The left side of a robot's wrist is open, so that fitters can reach cable connectors, and needs a dust-tight lid. Seen from the side, the flat rim's outer edge is a belt round a circle of 125 mm radius on the tilt axis and one of 116 mm radius 368 mm behind it; the rim is 20 mm wide, and cables stand up to 18 mm above it in the middle. The wrist works almost 3 m from the shoulder, so weight matters, and it may brush against cartons. Yearly need: 1,500.

Weight far out on the arm loads every axis behind it, so this lid is of cast aluminium, not iron. Sand casting suits a shell 609 mm long at 1,500 a year, for which a die of that size would be dear.

The outside rises in a smooth crown to 36 mm, with no edge for a carton to catch on. Inside, 31 mm are free in the middle, 13 mm more than the cables need, under a 5 mm roof. Both surfaces lean inward all the way up, so the pattern draws freely. The rim is about 18 mm wide and faced flat for a rubber gasket. Twelve M6 screws, about 120 mm apart, hold it down. Their heads sit in Ø11 counterbores on 8 mm of metal, below the crown's surface.

The model, in CadQuery:

```python
"""Wrist cover. It lies flat: x counts rearward from the tilt axis, and z outward from the cover's joint face, which rests on the gasket."""

import math
import cadquery as cq

STOCK = 3
CLEAR, SINK = 6.6, 11  # M6 screws
CHEEK, CHEEK_RIM, WRIST_COVER_H = ((0, 0, 125), (368, 0, 116)), 20, 36
SEAT = 8  # height of the screw heads' seats over the joint face
CHEEK_SCREWS = [(x, side * y) for side in (1, -1)
                for x, y in ((-100, 57), (-2, 115), (117, 112), (237, 109), (356, 106), (458, 57))]


def belt(circles, inset=0, z=0):
    """A belt laid anticlockwise round two circles (x, y, r) on the x axis, at a height."""
    (xa, _, ra), (xb, _, rb) = circles
    lean = math.asin((ra - rb) / (xb - xa))
    s, c = math.sin(lean), math.cos(lean)
    ra, rb = ra - inset, rb - inset
    return (
        cq.Workplane("XY", origin=(0, 0, z))
        .moveTo(xa + ra * s, ra * c)
        .threePointArc((xa - ra, 0), (xa + ra * s, -ra * c))
        .lineTo(xb + rb * s, -rb * c)
        .threePointArc((xb + rb, 0), (xb + rb * s, rb * c))
        .close()
    )


def dome(circles, steps):
    """A smooth crown on a belt of circles, through steps (height, inset)."""
    wires = [belt(circles, inset, z).val() for z, inset in even(steps, 12)]
    return cq.Workplane(obj=cq.Solid.makeLoft(wires))


def even(rows, count):
    """Rows at even steps, on curves that pass through the given ones and never overshoot them."""
    steps = [math.hypot(b[0] - a[0], max(abs(v - u) for u, v in zip(a[1:], b[1:]))) for a, b in zip(rows, rows[1:])]
    rates = [[(v - u) / h for u, v in zip(a, b)] for a, b, h in zip(rows, rows[1:], steps)]
    slopes = [rates[0], *([2 * p * q / (p + q) if p * q > 0 else 0 for p, q in zip(a, b)] for a, b in zip(rates, rates[1:])), rates[-1]]
    out = []
    for i in range(count):
        s, k = i * sum(steps) / (count - 1), 0
        while k < len(steps) - 1 and s > steps[k]:
            s, k = s - steps[k], k + 1
        t, h = s / steps[k], steps[k]
        out.append([(1 + 2 * t) * (1 - t) ** 2 * a + t * (1 - t) ** 2 * h * p + t * t * (3 - 2 * t) * b + t * t * (t - 1) * h * q
                    for a, b, p, q in zip(rows[k], rows[k + 1], slopes[k], slopes[k + 1])])
    return out


wrist_cover_skin = dome(CHEEK, [(-STOCK, 0), (10, 2), (24, 18), (WRIST_COVER_H, 76)])
wrist_cover_room = dome(CHEEK, [(-10, CHEEK_RIM - 2), (10, CHEEK_RIM), (21, 30), (WRIST_COVER_H - 5, 78)])

clear_holes = cq.Workplane("XY", origin=(0, 0, -1)).pushPoints(CHEEK_SCREWS).circle(CLEAR / 2).extrude(WRIST_COVER_H)
counterbores = cq.Workplane("XY", origin=(0, 0, SEAT)).pushPoints(CHEEK_SCREWS).circle(SINK / 2).extrude(WRIST_COVER_H)

cover = (
    wrist_cover_skin
    .cut(wrist_cover_room)
    .cut(belt(CHEEK, -8, -12).extrude(12))
    .cut(clear_holes)
    .cut(counterbores)
)

result = cover
```
